A short gear shaft in a robot's wrist runs in two angular contact bearings, 15 x 32 x 9, mounted back to back. Their preload depends on two distance rings between them, one for the inner rings and one for the outer rings. You design the outer one.

Datum is the upper face of the lower bearing. The upper bearing starts 13 mm above it. Both sit in a 32 mm bore in a steel hub. The inner distance ring is 20 mm outside, 13 mm long, and turns with the shaft. Press on the bearings' outer rings only, outside 26 mm diameter. A ring nut clamps the stack with about 5 kN. Both distance rings must end up the same length, because any difference changes the preload. It runs in grease or oil. One per robot, 200 a year.

Length is everything here, and it matters only relative to the other ring. So I don't chase an absolute 13 mm: both rings are ground on their faces in one setting and stay together as a pair.

The material is 42CrMo4, turned from tempered bar. It grinds cleanly, and its faces don't dent under the bearings. It also expands with heat like the steel hub and the shaft, so the preload stays put when the wrist warms up.

The outside is 31.9 mm, which slides into the 32 mm bore by hand. The inside is 27 mm. That keeps the pressure on the outer rings and leaves 3.5 mm to the turning inner ring. The section is π/4 × (31.9² − 27²) = 227 mm², so 5 kN gives 22 MPa. Chamfers of 0.3 mm keep burrs away from the faces.

The model, in build123d:

```python
"""Cross outer spacer."""

import math
from typing import NamedTuple
from build123d import *

class Holes(NamedTuple):
    """Like holes in the face that looks toward way and lies at level; at gives their other two coordinates."""
    kind: str  # tap, clear, countersunk, ream or drill
    size: float
    way: str
    level: float
    at: list
    depth: float
    through: bool = False
    sink: float = 0  # depth of the counterbore
    pitch: float = 0  # of a fine thread
    frame: Location = Location()


class Flat(NamedTuple):
    """A milled face at level: all that stands up to high above it, within a rounded rectangle, is cut away."""
    way: str
    level: float
    at: tuple
    size: tuple
    corner: float = 10
    high: float = 4


class Groove(NamedTuple):
    """An O-ring's groove in a face, round a land of the diameter inside."""
    way: str
    level: float
    at: tuple
    inside: float
    wide: float
    deep: float


class Turned(NamedTuple):
    """A round piece from z = start upward. A step is (diameter, its upper end), a cone (lower, upper diameter, end)."""
    start: float
    outside: list
    inside: list = []
    edge: float = 0.5


PITCH = {3: 0.5, 4: 0.7, 5: 0.8, 6: 1, 8: 1.25, 10: 1.5, 12: 1.75, 14: 2, 16: 2}
CLEAR = {3: 3.4, 4: 4.5, 5: 5.5, 6: 6.6, 8: 9, 10: 11, 12: 13.5, 14: 15.5, 16: 18}
COUNTERBORE = {3: 6.5, 4: 8, 5: 10, 6: 11, 8: 15, 10: 18, 12: 20, 14: 24}
COUNTERSINK = 2.24  # ISO 10642, in diameters
DRILL_POINT = 0.3  # in diameters
REAM_STOCK = (0.2, 0.5)  # to 13 mm, and over
WAYS = {"+X": (1, 0, 0), "-X": (-1, 0, 0), "+Y": (0, 1, 0), "-Y": (0, -1, 0), "+Z": (0, 0, 1), "-Z": (0, 0, -1)}
LEAD_IN = 0.5
WIDE_SLIP = 0.1
CROSS_BEARING = (15, 32, 9)
CROSS_GAP = 13
CROSS_OUTER_SPACER = Turned(0, [(CROSS_BEARING[1] - WIDE_SLIP, CROSS_GAP)], [(27, CROSS_GAP)], 0.3)


def mouth(way, level, at):
    """The plane on a face that looks toward way; its x runs along the first of the other two axes."""
    point = list(at)
    point.insert("XYZ".index(way[1]), level)
    return Plane(tuple(point), (0, 1, 0) if way[1] == "X" else (1, 0, 0), WAYS[way])


def rounded(points):
    """A closed outline through (u, v) or (u, v, corner radius)."""
    corners = []
    for k, point in enumerate(points):
        here, back, ahead = (Vector(*p[:2]) for p in (point, points[k - 1], points[(k + 1) % len(points)]))
        a, b = (back - here).normalized(), (ahead - here).normalized()
        r, half = point[2] if len(point) > 2 else 0, math.acos(a.dot(b)) / 2
        reach = r / math.tan(half)
        corners.append((here + a * reach, here + (a + b).normalized() * (r / math.sin(half) - r), here + b * reach, r))
    edges = []
    for k, (start, middle, end, r) in enumerate(corners):
        edges.append(Edge.make_line(corners[k - 1][2], start))
        if r:
            edges.append(Edge.make_three_point_arc(start, middle, end))
    return Wire(edges)


def box_outline(u0, u1, v0, v1, r=0):
    return [(u0, v0, r), (u1, v0, r), (u1, v1, r), (u0, v1, r)]


def spin(points, plane=Plane.XY, mode=Mode.ADD):
    """A section (radius, height) revolved about the plane's normal."""
    revolve(plane * (Plane.XZ * Face(rounded(points))), Axis(plane.origin, plane.z_dir), mode=mode)


def flank(shape, inside=False):
    """The outside or inside of a round piece as (radius, z) from the bottom up, with its edges chamfered."""
    steps = (shape.inside or [(0, shape.outside[-1][-1])]) if inside else shape.outside
    out, low, sign = [], shape.start, -1 if inside else 1
    for k, step in enumerate(steps):
        r0, r1, high = step[0] / 2, step[-2] / 2, step[-1]
        below = sign * (r0 - steps[k - 1][-2] / 2) if k else math.inf
        above = sign * (r1 - steps[k + 1][0] / 2) if k + 1 < len(steps) else math.inf
        c = shape.edge if r0 == r1 and (r0 >= 4 or not inside) else math.inf
        least = max(c, 100) if inside and r0 < 12 else c  # a drilled bore has a chamfer only at its mouth
        out += [(r0 - sign * c, low), (r0, low + c)] if below > least else [(r0, low)]
        out += [(r1, high - c), (r1 - sign * c, high)] if above > least else [(r1, high)]
        low = high
    return [p for k, p in enumerate(out) if not k or p != out[k - 1]]


def turn(shape, plane=Plane.XY):
    spin(flank(shape) + flank(shape, True)[::-1], plane)


def hole_section(h):
    """Half a hole as (radius, depth), from its mouth down."""
    r = (CLEAR[h.size] if h.kind in ("clear", "countersunk") else h.size) / 2
    points = [(r, 0), (r, h.depth)]
    if h.sink:
        points[:1] = [(COUNTERBORE[h.size] / 2, 0), (COUNTERBORE[h.size] / 2, h.sink), (r, h.sink)]
    if h.kind == "countersunk":
        points[:1] = [(COUNTERSINK * h.size / 2, 0), (r, COUNTERSINK * h.size / 2 - r)]
    if h.kind == "tap" and not h.through:
        pitch = h.pitch or PITCH[h.size]
        core, deep = h.size - pitch, h.depth + 2 * pitch
        return points + [(core / 2, h.depth), (core / 2, deep), (0, deep + DRILL_POINT * core * (core < 25))]
    if h.kind == "ream":
        core = h.size - REAM_STOCK[h.size > 13]
        return points + [(core / 2, h.depth), (0, h.depth + DRILL_POINT * core)]
    return points + [(0, h.depth + 2 * DRILL_POINT * r * (not h.through))]


def led_in(b, d):
    """A seat has a lead-in, unless it follows one of nearly its own size."""
    return b.lead_in and d in b.fits and not any(0 < wider - d < 2 * LEAD_IN for wider, _ in b.steps)


def bore_section(b, stock=0):
    """Half a bore as (radius, depth); with stock, the core that leaves so much on it."""
    points, top = [], -2 * stock
    for d, deep in b.steps:
        r = d / 2 - stock
        points += [(r + LEAD_IN, top), (r, top + LEAD_IN)] if led_in(b, d) and not stock else [(r, top)]
        top = deep - stock
        points.append((r, top))
    return points + [(0, top)]


def sink(plane, section, mode=Mode.SUBTRACT):
    spin([(0, -section[0][1])] + [(r, -deep) for r, deep in section], plane, mode)


def machine(*cuts):
    """Mills the faces, and bores, drills and taps the holes, of the piece that is being built."""
    for cut in cuts:
        if isinstance(cut, Holes):
            with BuildPart(mode=Mode.PRIVATE) as tool:
                sink(Plane.XY, hole_section(cut), Mode.ADD)
            add([cut.frame * mouth(cut.way, cut.level, at).location * tool.part.solid() for at in cut.at], mode=Mode.SUBTRACT)
            continue
        plane = mouth(cut.way, cut.level, cut.at)
        if isinstance(cut, Flat):
            with BuildSketch(plane) as area:
                if max(cut.size) == 2 * cut.corner:
                    Circle(cut.corner)
                elif min(cut.size) == 2 * cut.corner:
                    SlotOverall(max(cut.size), min(cut.size), rotation=90 * (cut.size[1] > cut.size[0]))
                else:
                    RectangleRounded(*cut.size, cut.corner)
            extrude(area.sketch, cut.high, mode=Mode.SUBTRACT)
        elif isinstance(cut, Groove):
            spin(box_outline(cut.inside / 2, cut.inside / 2 + cut.wide, -cut.deep, 0), plane, Mode.SUBTRACT)
        else:
            sink(plane, bore_section(cut))


def turned(shape, *cuts):
    with BuildPart() as piece:
        turn(shape)
        machine(*cuts)
    return piece.part


result = turned(CROSS_OUTER_SPACER)
```
